An encoder at the tail of a closed servo motor needs a lid that also holds its cable receptacle. The lid comes off for service.

Datum: the housing face it bolts to; z runs rearward, y up. Sizes in mm.
- Housing spigot: 72 diameter, 4.5 long, with an O-ring in it.
- Four M4 threads on a 91 circle, at 45° to the vertical.
- Inside: mounting leaf 69.4 across at z 4.5 to 4.8; screw heads out to radius 34.3 as far as z 7.8; then a board 56 across, with its plug and looped leads back to z 34.6.
- Receptacle: upright, centred at x 0, z 25.5. Flange 21.5 square and 2 thick, on a flat gasket squeezed to 0.8; four M2.5 × 8 screws on a 16 square; body 12.5 diameter, 5 deep, with 3 of solder cups under it.
- IP67, hosed down at times. 8,000 a year.

A deep cup with one side opening suits die casting, here in A380, painted outside. The draw runs along the axis and a slide cores the 13 mm receptacle hole.

The leaf and its screw heads set the inside: 70.8 across just behind the spigot, which clears the heads by about 1 mm. With a side wall of about 3 mm the body comes to 77 mm. It is 38.5 long: the room ends at z 36, behind the leads, and the end wall is 2.5.

Only the joints are machined. The mouth is turned to 72 for the O-ring, 4.7 deep so that the face seats before the spigot bottoms. Four ears on a 4 mm flange take the M4 screws, which leaves the body round.

The receptacle's pad is skimmed at y 43. That height gives its M2.5 threads 6 mm of depth and still leaves over 1.5 mm of metal under the drill points, so no screw hole opens into the sealed room.

The model, in build123d:

```python
"""Encoder cover."""

import math
from build123d import *

COVER_Z = 242.5
LENGTH = 281
STOCK = 0.6  # machining stock on die castings
LEAD = 0.5  # lead-in chamfer at the turned mouth
PITCH = {2.5: 0.45, 3: 0.5, 4: 0.7}
CLEARANCE = {2.5: 2.7, 3: 3.4, 4: 4.3}
DRILL_POINT = 140
FLANGE = 90
COVER_L = LENGTH - COVER_Z
HOUSING_DRAFT = 0.7
COVER_SPIGOT = (72, 4.5, 1.5)
COVER_D, COVER_WALL, COVER_FLANGE, COVER_CIRCLE, COVER_EAR = 77, 2.5, 4, 91, 8
SMALL_FLANGE = 21.5
SMALL_HOLES = 16
SMALL_BORE = 13
SMALL_THREAD = 6
ENCODER_PLUG = (0, 43, 268)


def polar(radius, angle):
    return radius * math.cos(math.radians(angle)), radius * math.sin(math.radians(angle))


def circle_of(diameter, count, first):
    return [polar(diameter / 2, first + 360 * k / count) for k in range(count)]


def square_of(side):
    return [(x * side / 2, y * side / 2) for x, y in ((1, 1), (-1, 1), (-1, -1), (1, -1))]


def lean(depth, draft):
    return depth * math.tan(math.radians(draft))


def outline(*corners, plane=Plane.XY):
    """A face through corners (a, b), rounded where one is (a, b, radius)."""
    with BuildSketch(plane) as face:
        Polygon(*[corner[:2] for corner in corners], align=None)
        for radius in sorted({corner[2] for corner in corners if len(corner) == 3}):
            rounded = [corner[:2] for corner in corners if corner[2:] == (radius,)]
            fillet([vertex for vertex in face.vertices() if any(math.dist(place, (vertex.X, vertex.Y)) < 0.001 for place in rounded)], radius)
    return face.sketch


def section(*corners):
    """Half a section through the axis, in (radius, z)."""
    return outline(*corners, plane=Plane.XZ)


def drilled(diameter, depth):
    """What a drill takes out, from z = 0 down."""
    with BuildPart() as hole:
        revolve(section((0, 0), (diameter / 2, 0), (diameter / 2, -depth), (0, -depth - lean(diameter / 2, 90 - DRILL_POINT / 2))), Axis.Z)
    return hole.part


def tapped(size, depth):
    """A blind thread, with two pitches of core hole under it."""
    with BuildPart() as hole:
        add(drilled(size - PITCH[size], depth + 2 * PITCH[size]))
        Cylinder(size / 2, depth, align=(Align.CENTER, Align.CENTER, Align.MAX))
    return hole.part


def core_pin(diameter, depth, draft=2):
    """A cored hole with its draft, from z = 0 down."""
    with BuildPart() as pin:
        Cone(diameter / 2, diameter / 2 + lean(depth, draft), depth, align=(Align.CENTER, Align.CENTER, Align.MAX))
    return pin.part


def recess(spigot, face, way):
    """The turned seat for a spigot, from its mouth in; way is the sign of z into the piece."""
    radius, depth = spigot[0] / 2, spigot[1] + 0.2
    return [(radius + LEAD, face), (radius, face + way * LEAD), (radius, face + way * depth)]


def pad_plane(x, height, z):
    """The face of a connector pad on top of a housing."""
    return Plane((x, height, z), x_dir=(-1, 0, 0), z_dir=(0, 1, 0))


def connector_pad(x, height, end):
    """A cast pad for a small receptacle, which runs back from the parting face."""
    with BuildPart() as pad:
        with BuildSketch(Plane.XY.offset(-STOCK)):
            with Locations((x, height + STOCK + 0.2)):
                RectangleRounded(SMALL_FLANGE + 0.8, 20, 1.2, align=(Align.CENTER, Align.MAX))
        extrude(amount=end + STOCK, taper=HOUSING_DRAFT)
    return pad.part


ENCODER_PAD_PLANE = pad_plane(ENCODER_PLUG[0], ENCODER_PLUG[1], ENCODER_PLUG[2] - COVER_Z)


def encoder_pin():
    """The slide that cores the hole under the encoder receptacle."""
    return ENCODER_PAD_PLANE.offset(1) * core_pin(SMALL_BORE, 14)


def cover_casting():
    ledge, end = COVER_SPIGOT[1] - 0.3, COVER_L - COVER_WALL
    with BuildPart() as casting:
        with BuildSketch(Plane.XY.offset(-STOCK)) as flange:
            Circle(COVER_D / 2 + 1.5)
            with PolarLocations(COVER_CIRCLE / 2 - 4, 4, 45):
                SlotCenterToCenter(8, COVER_EAR)
            fillet([corner for corner in flange.vertices() if abs(math.hypot(corner.X, corner.Y) - COVER_D / 2 - 1.5) < 0.01 and abs(corner.Y) > 1], 3)
        extrude(amount=COVER_FLANGE + STOCK, taper=2)
        revolve(section((0, 0), (COVER_D / 2, 0), (COVER_D / 2 - lean(COVER_L, 1), COVER_L, 4), (0, COVER_L)), Axis.Z)
        add(connector_pad(*ENCODER_PLUG[:2], ENCODER_PLUG[2] - COVER_Z + SMALL_FLANGE / 2 + 0.5))
        inside = COVER_D / 2 - COVER_WALL - 0.6
        revolve(section((0, -STOCK), (COVER_SPIGOT[0] / 2 - 0.3, -STOCK), (inside, ledge), (inside - lean(end - ledge, 1.5), end, 2), (0, end)), Axis.Z, mode=Mode.SUBTRACT)
        add(encoder_pin(), mode=Mode.SUBTRACT)
    return casting.part


with BuildPart() as cover:
    add(cover_casting())
    seat = recess(COVER_SPIGOT, 0, 1)
    revolve(section((FLANGE, -1), (FLANGE, 0), *seat, (0, seat[-1][1]), (0, -1)), Axis.Z, mode=Mode.SUBTRACT)
    with Locations(circle_of(COVER_CIRCLE, 4, 45)):
        Hole(CLEARANCE[4] / 2)
    split(bisect_by=ENCODER_PAD_PLANE, keep=Keep.BOTTOM)
    with Locations(ENCODER_PAD_PLANE):
        with Locations(square_of(SMALL_HOLES)):
            add(tapped(2.5, SMALL_THREAD), mode=Mode.SUBTRACT)

result = cover.part
```
